On a cart's steered turntable, a bumper's 2 mm lip slides back over the plate, 2 mm above it, while the foot of a feeler arm has to reach out over that lip. This part carries the foot at the right height. From the steering axis (x left, y rearward, mm), the foot is held by two M10 bolts from below, at (-160, -168) and (-198, -130). With the bumper fully back, the lip's inner edge runs along y -196 as far as x -165, then to (-277, -108). The feeler wheel at (-660, -400) is pushed sideways with 150 N, and the arm's weight hangs out there too. Indoors; 300 a year.

The lip's top is 4 mm above the turntable, so a 6 mm pad leaves 2 mm under the foot. A plain plate of that thickness does the job, laser-cut from S235 and powder-coated. Two loose spacers round the bolts would also lift the foot, but the arm would rock on them.

I bring the pad close up to the lip. It is 78 x 78 mm with its outer front corner cut off parallel to the lip's edge. When the bumper is pushed home, more than 3 mm remains between them.

The 150 N acts 251 mm ahead of the bolts' middle and twists the joint with about 38 N m. The bolts lie diagonally, 54 mm apart, and take some 700 N each if friction gives nothing. Their 11 mm holes match the bolts' clearance. The bolts hold the pad, so it needs no weld.

CAD program (build123d, mm):

```python
"""Arm pad."""

from build123d import *

PAD_T = 6
ARM_FOOT_BOLTS = [(-160, -168), (-198, -130)]
CLEAR = {3: 3.4, 4: 4.5, 5: 5.5, 6: 6.6, 8: 9, 10: 11, 12: 13.5, 14: 15.5, 16: 17}  # clearance holes


def holes(d, spots):
    """Round holes in the open sketch."""
    with Locations(*spots):
        Circle(d / 2, mode=Mode.SUBTRACT)


ARM_PAD_PLAN = [(-218, -150), (-166, -190), (-140, -190), (-140, -112), (-218, -112)]  # behind the lip's travel
plan = ARM_PAD_PLAN
thick = PAD_T
d = CLEAR[10]

with BuildPart() as plate:
    with BuildSketch() as face:
        Polygon(*plan, align=None)
        fillet(face.vertices(), 6)
        holes(d, ARM_FOOT_BOLTS)
    extrude(amount=thick, dir=(0, 0, 1))

result = plate.part
```
